Design the front end shield of a pump motor. It centres the shaft and hangs the motor on the pump. Distances run back from the mounting face.

1. Pump: NEMA 145JM face, with a 114.3 mm pilot in a recess 4.5 mm deep and four 3/8-16 screws on 149.2 mm, at 45°.
2. Frame: 168 mm outside, starting at 28 mm, with a 163 mm register 7 mm deep. Four M5 through-bolts at 78 mm radius, 25° either side of top and bottom, end at 17 mm.
3. Bearing: 6206, 62 mm across, from 14 to 30 mm, greased from outside. A retainer with a 2.5 mm spigot and 90 mm flange clamps it from behind; its M5 threads lie 38.5 mm either side of the shaft.
4. Shaft: 29.4 mm at the opening. Nothing may rub.
5. Thrust: 1.2 MPa × 792 mm² = 950 N rearward. Peak torque: 24 N m.
6. The laced winding starts at 37.5 mm.
7. Damp, dusty rooms; 2,000 a year.

Sand-cast iron gives hub, rim and screw bosses in one piece, and turning is left for the fits and mating faces. The bearing seat and the 162.96 mm frame spigot are turned in one chucking, so the shaft runs true to the frame.

The pilot is 4 mm high in a 4.5 mm recess and the frame spigot 6 mm long in a 7 mm register, so the flat faces meet first. The hub ends at 32.2 mm, 2.2 mm behind the bearing. With a bearing of the full 16 mm, the retainer's 2.5 mm spigot therefore clamps the ring 0.3 mm before its flange touches. A 6206 may be 0.12 mm narrower, which still leaves 0.18 mm. With the hub's end at 32.4 mm, the flange would touch first on such a bearing and leave the ring 0.02 mm loose.

Between hub and rim the casting is hollow, with 2° of draft and a front wall of 7 mm, or 11 mm behind the pilot. Metal stays only round the screws and the grease ways. The 3/8-16 threads are 17 mm deep, 1.8 diameters, and blind, so damp cannot follow them to the winding.

A 30 mm bore leaves 0.3 mm a side round the shaft. Grease enters from the top into a room in front of the bearing, and a relief way leaves below. Each side has three shallow blind pockets.

The part in CadQuery (millimetres):

```python
"""Drive shield.

The shaft lies along x, with z up. The solid's origin is on the mounting face and +x points to the pump, so distances back from the face run toward -x.
Names ending in _X are stations along the pump's shaft, where the mounting face lies at -105.
"""

import math
import cadquery as cq

DRAFT = 1
BREAK = 0.6  # chamfer of machined edges
POINT = 118
FIT = 0.04  # mean play of the slip fits on the shaft and in the motor, off the inner part
UNC_D = 9.525
UNC_DRILL = 8
M5_CLEAR = 5.5
BLEND = 3
FACE_X, FACE_PCD, PILOT_D, PILOT_H = -105, 149.2, 114.3, 4
FACE_ANGLES = [45, 135, 225, 315]
SHOULDER_D = 29.4
MOTOR_R, FRAME_T, FRAME_X, SPIGOT_L = 84, 3, -133, 6
FRAME_BORE_R = MOTOR_R - FRAME_T
REGISTER_R = 81.5
POCKET_X, POCKET_L, POCKET_DEEP = -119, 22, 5  # blind vents of the drive shield
POCKET_FIRST, POCKET_ARC, POCKET_STEP, POCKETS = 1, 8.5, 12.5, 3  # degrees below the shaft
TIE_R = 78
TIE_ANGLES = [65, 115, 245, 295]
TIE_RELIEF = (9, 5)
NIPPLE = (-116, 90)  # station, angle
NIPPLE_TAP, GREASE_WAY, GREASE_RIB = (6, 8, 5, 46), 2.5, 10  # thread, its depth, drill, its depth
FACE_TAP = (UNC_D, 17, UNC_DRILL, 22)
TIE_TAP = (5, 15, 4.2, 18)
BEARING_X, DRIVE_BEARING = -135, (30, 40.2, 9.5, 62, 16)  # 6206: bore, inner ring, ball, outside, width
BEARING_FRONT_X = BEARING_X + DRIVE_BEARING[4]
LOCKED_PLAY = 0.015
RETAINER_D = 90
RETAINER_SPIGOT = 2.5
DRIVE_HUB_X = BEARING_X - RETAINER_SPIGOT + 0.3  # the retainer still clamps a bearing that is 0.12 narrower
DRIVE_HUB_WALL = 4
RETAINER_SCREW_R = 38.5
RETAINER_ANGLES = [0, 180]
RETAINER_SINK = 11.2


def polar(r, angle):
    return r * math.cos(math.radians(angle)), r * math.sin(math.radians(angle))


def tan(angle):
    return math.tan(math.radians(angle))


def axial(x, r=0, angle=0, way=1):
    """A place at station x whose z points along the shaft."""
    return cq.Location(cq.Plane((x, *polar(r, angle)), (0, *polar(1, angle + 90)), (way, 0, 0)))


def radial(x, r, angle):
    """A place at station x whose z points away from the shaft."""
    return cq.Location(cq.Plane((x, *polar(r, angle)), (1, 0, 0), (0, *polar(1, angle))))


def drilled(d, deep):
    """The room of a blind hole, down from z = 0, with the drill's point."""
    return (
        cq.Workplane("XZ")
        .polyline([(0, 0), (d / 2, 0), (d / 2, -deep), (0, -deep - d / 2 / tan(POINT / 2))])
        .close()
        .revolve(360, (0, 0), (0, 1))
    )


def tapped(d, deep, drill, drill_deep, point=POINT):
    """The room of a blind tapped hole, down from z = 0, with the drill's point."""
    return (
        cq.Workplane("XZ")
        .polyline([
            (0, 0), (d / 2, 0), (d / 2, -deep), (drill / 2, -deep),
            (drill / 2, -drill_deep), (0, -drill_deep - drill / 2 / tan(point / 2)),
        ])
        .close()
        .revolve(360, (0, 0), (0, 1))
    )


def cut_at(body, tool, places):
    """The body less the tool at each of the places."""
    for place in places:
        body = body.cut(tool.val().moved(place))
    return body


FACE_HOLES = [axial(0, FACE_PCD / 2, angle) for angle in FACE_ANGLES]
DRIVE_RELIEFS = [axial(FRAME_X - FACE_X - SPIGOT_L, TIE_R, angle, -1) for angle in TIE_ANGLES]
TIE_HOLES = [relief * cq.Location((0, 0, -TIE_RELIEF[1])) for relief in DRIVE_RELIEFS]
DRIVE_GREASE = [radial(NIPPLE[0] - FACE_X, MOTOR_R, NIPPLE[1] + turn) for turn in (0, 180)]


def grease_way(deep):
    return tapped(*NIPPLE_TAP).union(cq.Workplane("XY").circle(GREASE_WAY / 2).extrude(-deep))


def shield_room(mouth, floor, hub, rim, bosses, rib_angle):
    """The cast hollow of a shield between hub and rim, less its bosses (circle, angles, radius) and the ribs of its grease ways"""
    plan = (
        cq.Sketch()
        .push([cq.Location((0, 0, 0), (0, 0, 1), rib_angle)])
        .circle(rim)
        .circle(hub, mode="s")
        .rect(4 * rim, GREASE_RIB, mode="s")
        .reset()
    )
    for r, angles, size in bosses:
        turn = 180 if r < (hub + rim) / 2 else 0
        places = [cq.Location((*polar(r, angle), 0), (0, 0, 1), angle + turn) for angle in angles]
        plan = plan.push(places).circle(size, mode="s").reset()
    room = (
        cq.Workplane("XY")
        .newObject(plan.wires().vals())
        .toPending()
        .offset2D(-BLEND - 2)  # rounds the hollow's corners
        .offset2D(BLEND + 2)
        .extrude(floor - mouth, taper=2 * DRAFT)
        .faces(">Z")
        .edges()
        .fillet(BLEND)
    )
    return room.val().moved(cq.Location(cq.Plane.named("YZ", (mouth, 0, 0))))


def drive_shield_room():
    bosses = [(FACE_PCD / 2, FACE_ANGLES, 10), (TIE_R, TIE_ANGLES, 8), (RETAINER_SCREW_R - 1, RETAINER_ANGLES, 7.5)]
    return shield_room(FRAME_X - 2 * SPIGOT_L - FACE_X, -7, DRIVE_BEARING[3] / 2 + 7, FRAME_BORE_R - 8, bosses, NIPPLE[1])


def shield_pocket(k):
    """The room of one of the drive shield's blind vents, on the +y side."""
    first = POCKET_FIRST + k * POCKET_STEP
    (y0, z0), (y1, z1) = polar(MOTOR_R, -first), polar(MOTOR_R, -first - POCKET_ARC)
    return (
        cq.Workplane("ZX", origin=(POCKET_X - FACE_X, (y0 + y1) / 2 - POCKET_DEEP, (z0 + z1) / 2))
        .rect(z0 - z1, POCKET_L)
        .extrude(3 * POCKET_DEEP)
        .edges("|Y")
        .fillet(2.5)
        .faces("<Y")
        .edges()
        .fillet(2)
    )


lip, pilot, spigot = FRAME_X - SPIGOT_L, (PILOT_D - FIT) / 2, REGISTER_R - FIT / 2
bore, seat, nest = SHOULDER_D / 2 + 0.3, (DRIVE_BEARING[3] + LOCKED_PLAY) / 2, RETAINER_D / 2 + 3
half_section = [
    (FACE_X + PILOT_H, bore), (FACE_X + PILOT_H, pilot - BREAK), (FACE_X + PILOT_H - BREAK, pilot), (FACE_X, pilot), (FACE_X, MOTOR_R - BREAK / 2),
    (FACE_X - BREAK / 2, MOTOR_R), (FRAME_X, MOTOR_R), (FRAME_X, spigot), (lip + 1, spigot), (lip, spigot - BREAK), (lip, nest + 4), (DRIVE_HUB_X, nest),
    (DRIVE_HUB_X, seat + 0.3), (DRIVE_HUB_X + BREAK, seat), (BEARING_FRONT_X, seat), (BEARING_FRONT_X, seat - 3),
    (FACE_X - DRIVE_HUB_WALL, seat - 3), (FACE_X - DRIVE_HUB_WALL, bore),
]
shield = (
    cq.Workplane("XY")
    .polyline([(x - FACE_X, r) for x, r in half_section])
    .close()
    .revolve(360, (0, 0), (1, 0))
    .cut(drive_shield_room())
)
for k in range(POCKETS):
    pocket = shield_pocket(k)
    shield = shield.cut(pocket).cut(pocket.mirror("XZ"))

shield = cut_at(shield, grease_way(MOTOR_R - DRIVE_BEARING[3] / 2 + 5), DRIVE_GREASE)
shield = cut_at(shield, tapped(*FACE_TAP), FACE_HOLES)
shield = cut_at(shield, tapped(*TIE_TAP), TIE_HOLES)
shield = cut_at(shield, drilled(*TIE_RELIEF), DRIVE_RELIEFS)
shield = (
    shield.copyWorkplane(cq.Workplane("YZ", origin=(PILOT_H, 0, 0)))
    .pushPoints([polar(RETAINER_SCREW_R, angle) for angle in RETAINER_ANGLES])
    .cskHole(M5_CLEAR, RETAINER_SINK, 90, depth=FACE_X + PILOT_H - DRIVE_HUB_X)
)

result = shield
```
